Eight outrunner motors lift a cargo drone, and each needs a fixed base, so 8,000 a year. From its mounting face upward on the motor's axis: the pod below offers four M6 threads on a 66 mm circle, whose bosses leave a 54 mm circle free between them. A 26 mm steel axle is pressed in, and the lower bearing's inner ring, 32 mm across, rests at z = 30. The stator has an 88 mm bore with a 3 mm key, and its iron runs from z = 24 to 58. Its coil ends reach down to z = 18 between radii 50 and 67.5. A 152 mm magnet ring turns above z = 20, and the rotor's hub above z = 27, out to radius 27.3. Three 6 mm leads and one of 3 mm leave downward at radius 66, in push-in grommets for holes of 9 and 6 mm. Seen from above and clockwise from the key, they lie at 90, 101, 112 and 122 degrees, the thin one last, and the M6 threads at 45 degrees and every quarter turn on. Peak torque is 38 N m and thrust 530 N either way; cooling air must get in, in rain and dust.

At this volume a die casting in A380 gives floor, ribs, rim and stator seat in one shot. The seats, the mounting face and the outside of foot and rim are then turned, the holes drilled, and the key's half-round groove milled.

The floor is 2.2 mm thick, with four ribs between the axle's boss and the stator's seat. The bore is 25.94 mm, so the axle presses in with 0.06 mm. A 53.6 mm pilot centres the base between the pod's bosses. The stator sits on a shoulder at z = 24, on a seat with a 2.4 mm wall. If its 3 x 12 mm key took all the torque, it would see 38 / 0.044 = 864 N, or 24 MPa in shear; the bond shares that.

The 156 mm rim stops at z = 15, 5 mm under the magnet ring. Thirty-six holes of 4.5 mm in it let air in. Half of the motors stand upright and half hang upside down. In an upright base without drains, rain stands 7 mm deep between seat and rim before it reaches these holes' lower edge at z = 9.25. So the upright bases have four 5 mm drain holes through the floor at radius 64, in line with the screws and just outside the 120 mm foot. The floor already rises there, so 0.5 mm of water stays, far below the coil ends at z = 18. The hanging ones are the same casting without these holes, which would let rain in there; the program builds them with UPRIGHT = False. The leads leave through a raised ledge 8.5 mm high, which gives their grommets enough depth.

The part in build123d (millimetres):

```python
"""Motor base."""

import math
from build123d import *

DRAFT = 1
CAST_STOCK = 0.5
WIRE_HOLE = 6
LEAD_HOLE = 9
BASE_D, BASE_FOOT_D, BASE_CONE, BASE_H, BASE_RIM, BASE_FLOOR, BASE_SEAT, BASE_LEDGE = 156, 120, 6, 15, 2.5, 2.2, 4, 8.5
BASE_VENTS, BASE_VENT_D, BASE_VENT_Z = 36, 4.5, 11.5
BASE_BOLT_R, BASE_PILOT_D, BASE_PILOT_H, BASE_BOSS_D = 33, 54, 2, 33
UPRIGHT = True  # False for the motors that hang: drains would let rain in there
BASE_DRAIN_R, BASE_DRAIN_D = 64, 5
LEAD_R = 66
LEAD_ANGLES = (-112, -101, -90)
HEAT_ANGLE = -122
STATOR_H = 34
STATOR_BORE = 88
STATOR_Z = 24
SEAT_WALL, SEAT_SHOULDER, KEY_D, KEY_L = 2.4, 1.5, 3, 12
BEARING_RING = 32
BEARING_Z = (30, 72)
AXLE_GRIP = 0.06
AXLE_SEAT = 26
UP = (Align.CENTER, Align.CENTER, Align.MIN)
Z = Vector(0, 0, 1)
CLEARANCE = {3: 3.4, 4: 4.5, 5: 5.5, 6: 6.6, 8: 9, 10: 11, 12: 13}


def polar(radius, degrees):
    return radius * math.cos(math.radians(degrees)), radius * math.sin(math.radians(degrees))


def slope(degrees):
    return math.tan(math.radians(degrees))


def half_section(*points):
    """The sketch of a turned shape, from (radius, z)."""
    with BuildSketch(Plane.XZ) as sketch:
        Polygon(*points, align=None)
    return sketch.sketch


def rod(at, along, d, length, mode=Mode.ADD):
    with Locations(Plane(at, z_dir=along)):
        Cylinder(d / 2, length, align=UP, mode=mode)


def hole(at, along, d, depth):
    rod(at, along, d, depth, Mode.SUBTRACT)


def boss(at, along, d, length, draft=DRAFT, mode=Mode.ADD):
    """A rod that narrows by its draft."""
    with Locations(Plane(at, z_dir=along)):
        Cone(d / 2, d / 2 - length * slope(draft), length, align=UP, mode=mode)


BASE_BOLTS = [polar(BASE_BOLT_R, 45 + 90 * k) for k in range(4)]
SEAT_TOP = STATOR_Z + STATOR_H - 2
KEY_AT = (STATOR_BORE / 2, 0)
BASE_LEADS = [polar(LEAD_R, angle) for angle in (*LEAD_ANGLES, HEAT_ANGLE)]


def base_section(stock):
    """stock: on the faces that are turned."""
    rim, seat, bore, pilot = BASE_D / 2, STATOR_BORE / 2 - 0.03, AXLE_SEAT / 2 - AXLE_GRIP / 2, BASE_PILOT_D / 2 - 0.2
    inside, face, lean = seat - SEAT_WALL, BEARING_Z[0] + stock, slope(DRAFT) * bool(stock)
    return half_section(
        (bore - stock, -BASE_PILOT_H - stock), (pilot - 0.5 + stock, -BASE_PILOT_H - stock), (pilot + stock, 0.5 - BASE_PILOT_H - stock), (pilot + stock, -stock),
        (BASE_FOOT_D / 2 + stock, -stock), (rim + stock, BASE_CONE - stock), (rim + stock - 10 * lean, BASE_H), (rim - BASE_RIM + 0.3, BASE_H), (rim - BASE_RIM, BASE_CONE + 1.7),
        (BASE_FOOT_D / 2, BASE_FLOOR), (seat + SEAT_SHOULDER + 0.4, BASE_FLOOR), (seat + SEAT_SHOULDER, STATOR_Z + stock), (seat + stock + 30 * lean, STATOR_Z + stock),
        (seat + stock, SEAT_TOP - 0.5 + stock), (seat - 0.5 + stock, SEAT_TOP + stock), (inside, SEAT_TOP + stock), (inside - 0.6, BASE_FLOOR),
        (BASE_BOSS_D / 2 + 0.5, BASE_FLOOR), (BASE_BOSS_D / 2, BEARING_Z[0] - 4), (BEARING_RING / 2 - 0.4, BEARING_Z[0] - 3), (BEARING_RING / 2 - 0.4 - 3 * slope(DRAFT), face),
        (bore - stock, face), *[(bore - stock - 24 * lean, BASE_CONE - stock)] * bool(stock))


def base_casting(stock=CAST_STOCK):
    with BuildPart() as base:
        revolve(base_section(stock))
        with BuildSketch(Plane.XY.offset(BASE_FLOOR)):
            with PolarLocations((BASE_BOSS_D + STATOR_BORE) / 4 - 1.5, 4):
                Rectangle((STATOR_BORE - BASE_BOSS_D) / 2, 2.6)
        extrude(amount=BEARING_Z[0] - 12, taper=DRAFT)
        for x, y in BASE_BOLTS:
            boss((x, y, BASE_FLOOR), Z, 13, BASE_SEAT - BASE_FLOOR, 10)
        with BuildPart(mode=Mode.PRIVATE) as ledge:  # for the leads' grommets
            revolve(half_section((LEAD_R - 7, BASE_FLOOR - 1), (LEAD_R - 6.5, BASE_LEDGE), (BASE_D / 2 - 1, BASE_LEDGE), (BASE_D / 2 - 1, BASE_CONE + 1), (BASE_FOOT_D / 2, BASE_FLOOR - 1)))
            for angle, turn in ((HEAT_ANGLE - 6, 90), (LEAD_ANGLES[-1] + 7, -90)):
                split(bisect_by=Plane((0, 0, 0), z_dir=Vector(*polar(1, angle + turn), -slope(5))))
        add(ledge.part)
    return base.part


with BuildPart() as base:
    add(base_casting(0))
    hole((*KEY_AT, SEAT_TOP), -Z, KEY_D + 0.1, KEY_L)
    for x, y in BASE_BOLTS:
        hole((x, y, BASE_SEAT), -Z, CLEARANCE[6], BASE_SEAT)
    for (x, y), d in zip(BASE_LEADS, (*[LEAD_HOLE] * 3, WIRE_HOLE)):
        hole((x, y, BASE_LEDGE), -Z, d, BASE_LEDGE)
    for k in range(BASE_VENTS):
        way = Vector(*polar(1, 360 / BASE_VENTS * k))
        hole(way * BASE_D / 2 + Z * BASE_VENT_Z, -way, BASE_VENT_D, BASE_RIM + 1)
    if UPRIGHT:
        for k in range(4):  # drains, outside the foot
            hole((*polar(BASE_DRAIN_R, 45 + 90 * k), BASE_CONE), -Z, BASE_DRAIN_D, BASE_CONE)

result = base.part
```
